This body joins two bellows on one level axis to their ball valves, in acids and bases at up to 100 C and, when cold, up to 7 bar; 300 a year. From the axis and mid-plane, each side takes a bush (M20 x 1.5, seat at 19 mm, ring channel 33 to 49 mm across), a bellows flange (82.5 mm, seat at 21 mm, tongue 78.08 x 1.9 mm) and a chamber (M85 x 2, shoulder at 41 mm, pull 3.3 kN), and a 13.9 mm shaft runs through. Four valves, 30.08 mm across, stand in two upright stacks 58.2 mm high, each under a flush M34 x 1.5 plug 20 mm tall, whose lowest 8 mm are a plain 30.25 mm nose that seals in the bore. Front ports are 3/8 NPT, 30.5 mm below and 26.5 mm above the axis. At the rear, four M5 screws enter 10 mm, at 35 mm either side, 29 mm below and 30 mm above. The base's top lies 49 mm below the axis, with a channel 36 mm wide and 7 mm deep, its lowest 3.5 mm widened to 44 mm. The widening ends 50 mm before the axis, in 10 mm corners, and stops the tongues there. M10 bolt heads stand along the channel's middle, and an M6 screw from the +Y side, 30 mm behind the axis and 54.5 mm below it, locks the rail on that side.

Hot acids and bases leave PTFE, milled from sintered stock; the round recesses are bored and threaded on a lathe. The body is 105 x 82 x 105 mm above its rails.

The stacks stand 25 mm before and behind the shaft, which leaves 2.75 mm of wall to its 14.5 mm hole and about 2.1 mm at the inner corner of the bush's threaded hole, the thinnest place. Each bore is 58 mm deep below its plug, so the plug squeezes the stack by 0.2 mm. Two straight 10 mm galleries, drilled from the front, reach both stacks and need no stoppers.

An 11 mm hole leads from each stack to the bush's ring channel. Pockets 18 mm across, above and below the axis, carry the flow on to the top and bottom of the bellows, where gas and dregs collect. The 78 mm step grips the flange's tongue by 0.08 mm. Thread reliefs let the chambers reach their shoulders. Two rails with 3.2 mm tongues slide into the base with 0.15 mm of play a side, and 2 mm lead-ins start them.

The part in build123d (millimetres):

```python
"""Centre block."""

from math import radians, tan
from build123d import *

NPT_1_8, NPT_1_4, NPT_3_8 = (10.24, 0.941), (13.61, 1.411), (17.05, 1.411)  # NPT to ASME B1.20.1, at the hand-tight plane, which is the port's face
PIPE_DRILLS = {NPT_1_8: 8.75, NPT_1_4: 11.5, NPT_3_8: 14.9}  # up to 0.4 over the standard's, which blunts the crests but leaves the flanks
CHAMBER_THREAD = (85, 2)
TOP_THREAD = (34, 1.5)
BUSH_THREAD = (20, 1.5)
M5 = (5, 0.8)
AXIS_Z = 65
FRONT, REAR, TOP, BOTTOM, SIDE, BLOCK_CHAMFER = 56, -49, 56, -49, 41, 3.5
INLET_Z, PORT_SPACING = -30.5, 57
PORT_ZS = (INLET_Z, INLET_Z + PORT_SPACING)
PORT_TAP, GALLERY_D = 11.5, 10
STACK_X = 25
STACK_D, STACK_FLOOR, RISER_D, RISER_DEPTH = 30, -22, 15, 86.5  # the riser leaves a ledge under the seat for a puller
RECESS_Y, RECESS_D, STEP_Y, STEP_D, STEP_LEAD = 19, 82.8, 21, 78, 0.3
RELIEF_Y, RELIEF_D, RELIEF_W = 21.5, 85.5, 3
CROSS_X, CROSS_Z, CROSS_D, CROSS_DEPTH = 19, -4, 11, 12  # from each stack to the ring channel of its shaft bush
SWEEP_Z, SWEEP_D, SWEEP_DEPTH = 25.5, 18, 7  # pockets from that channel to the top and bottom of the bellows
SHAFT_HOLE = 14.5
BUSH_TAP = 10
BASE_L = 111
BASE_W = 60
BASE_H = AXIS_Z + BOTTOM
CHANNEL_W, CHANNEL_FLOOR, RAIL_GAP, RAIL_FRONT = 36, 9, 22, 51
SLOT_W = 44
SLOT_H = 3.5
SLIDE_PLAY = 0.15
RAIL_REAR, TONGUE_FRONT, TONGUE_R, RAIL_LEAD = -44, 41.5, 6, 2
RAIL_H, TONGUE_H = BASE_H - CHANNEL_FLOOR - SLIDE_PLAY, SLOT_H - 2 * SLIDE_PLAY
RAIL_Y, TONGUE_Y = CHANNEL_W / 2 - SLIDE_PLAY, SLOT_W / 2 - SLIDE_PLAY
LOCK_X = -30
LOCK_Z = 10.5
LOCK_HOLE = 6.6
TOP_TAP = 12
STACK_LEAD = 1
FLANGE_H = 2.5
FLANGE_NIP = 0.03
FLANGE_Y = STEP_Y - FLANGE_NIP
RIM_Y = FLANGE_Y + FLANGE_H - FLANGE_NIP
SPIGOT_L = SIDE - RIM_Y
VALVE_Z = 74
SCREW_YZS = [(y, z) for y in (-35, 35) for z in (-38, 21)]
SCREW_TAP = 11.3
X, Y, Z = Vector(1, 0, 0), Vector(0, 1, 0), Vector(0, 0, 1)


def hole(at, way, d, depth, point=True):
    """A hole from its mouth inward, with a drill's point or a flat floor."""
    tip = d / 2 / tan(radians(59)) if point else 0
    plane = Plane(at, z_dir=way)
    with BuildSketch(Plane(at, x_dir=plane.x_dir, z_dir=-plane.y_dir)) as half:
        Polygon((0, 0), (d / 2, 0), (d / 2, depth), (0, depth + tip), align=None)
    revolve(half.sketch, Axis(at, way), mode=Mode.SUBTRACT)


def lead_in(at, way, mouth, d, depth):
    """A cone from a wider mouth down to a bore."""
    with Locations(Plane(at, z_dir=way).offset(depth / 2)):
        Cone(mouth / 2, d / 2, depth, mode=Mode.SUBTRACT)


def core(thread):
    """The tap drill."""
    return PIPE_DRILLS.get(thread, round(thread[0] - thread[1], 1))


def lead(thread):
    """The room under a tap's tip."""
    return round(1.6 * thread[1], 1)


def tapped(at, way, thread, depth):
    hole(at, way, core(thread), depth + lead(thread), point=False)
    hole(at, way, thread[0], depth, point=False)


def rail_outline():
    """Both rails from below, with the tongues that hook into the base."""
    half = [(RAIL_FRONT, RAIL_Y - RAIL_LEAD), (RAIL_FRONT - RAIL_LEAD, RAIL_Y), (TONGUE_FRONT + TONGUE_Y - RAIL_Y, RAIL_Y),
            (TONGUE_FRONT, TONGUE_Y), (RAIL_REAR, TONGUE_Y)]
    return half + [(x, -y) for x, y in reversed(half)]


with BuildPart() as block:
    with Locations((REAR, -SIDE, BOTTOM)):
        Box(FRONT - REAR, 2 * SIDE, TOP - BOTTOM, align=Align.MIN)
    chamfer(block.edges().filter_by(Axis.Y).group_by(Axis.Z)[-1], BLOCK_CHAMFER)
    # Rails
    with BuildSketch(Plane.XY.offset(BOTTOM - RAIL_H)) as rails:
        Polygon(*rail_outline(), align=None)
        fillet(rails.vertices().group_by(Axis.X)[2], TONGUE_R)
        Rectangle(2 * BASE_L, RAIL_GAP, mode=Mode.SUBTRACT)
    extrude(amount=RAIL_H)
    with BuildSketch(Plane.XY.offset(BOTTOM)):
        Rectangle(2 * BASE_L, BASE_W)
        Rectangle(2 * BASE_L, 2 * RAIL_Y, mode=Mode.SUBTRACT)
    extrude(amount=TONGUE_H - RAIL_H, mode=Mode.SUBTRACT)
    hole((LOCK_X, SIDE, LOCK_Z - AXIS_Z), -Y, LOCK_HOLE, SIDE)
    for s in (-1, 1):
        # Stepped recess for the bellows' flange and the chamber
        hole((0, s * SIDE, 0), -s * Y, RECESS_D, SIDE - STEP_Y, point=False)
        hole((0, s * SIDE, 0), -s * Y, STEP_D, SIDE - RECESS_Y, point=False)
        lead_in((0, s * STEP_Y, 0), -s * Y, STEP_D + 2 * STEP_LEAD, STEP_D, STEP_LEAD)
        hole((0, s * SIDE, 0), -s * Y, CHAMBER_THREAD[0], SPIGOT_L, point=False)
        hole((0, s * RELIEF_Y, 0), s * Y, RELIEF_D, RELIEF_W, point=False)
        tapped((0, s * RECESS_Y, 0), -s * Y, BUSH_THREAD, BUSH_TAP)
        for z in (-SWEEP_Z, SWEEP_Z):
            hole((0, s * RECESS_Y, z), -s * Y, SWEEP_D, SWEEP_DEPTH, point=False)
        # Bore for two check valves, and its way into the bellows
        mouth = (-s * STACK_X, 0, TOP)
        tapped(mouth, -Z, TOP_THREAD, TOP_TAP)
        hole(mouth, -Z, STACK_D, TOP - STACK_FLOOR, point=False)
        lead_in(Vector(mouth) - Z * (TOP_TAP + lead(TOP_THREAD)), -Z, STACK_D + STACK_LEAD, STACK_D, STACK_LEAD / 2 / tan(radians(30)))
        hole(mouth, -Z, RISER_D, RISER_DEPTH)
        hole((-s * CROSS_X, s * RECESS_Y, CROSS_Z), -s * Y, CROSS_D, CROSS_DEPTH)
    hole((0, -SIDE, 0), Y, SHAFT_HOLE, 2 * SIDE)
    # Inlet and outlet, 3/8 NPT
    for z in PORT_ZS:
        tapped((FRONT, 0, z), -X, NPT_3_8, PORT_TAP)
        hole((FRONT, 0, z), -X, GALLERY_D, FRONT + STACK_X)
    for y, z in SCREW_YZS:
        tapped((REAR, y, z + VALVE_Z - AXIS_Z), X, M5, SCREW_TAP)

result = block.part
```
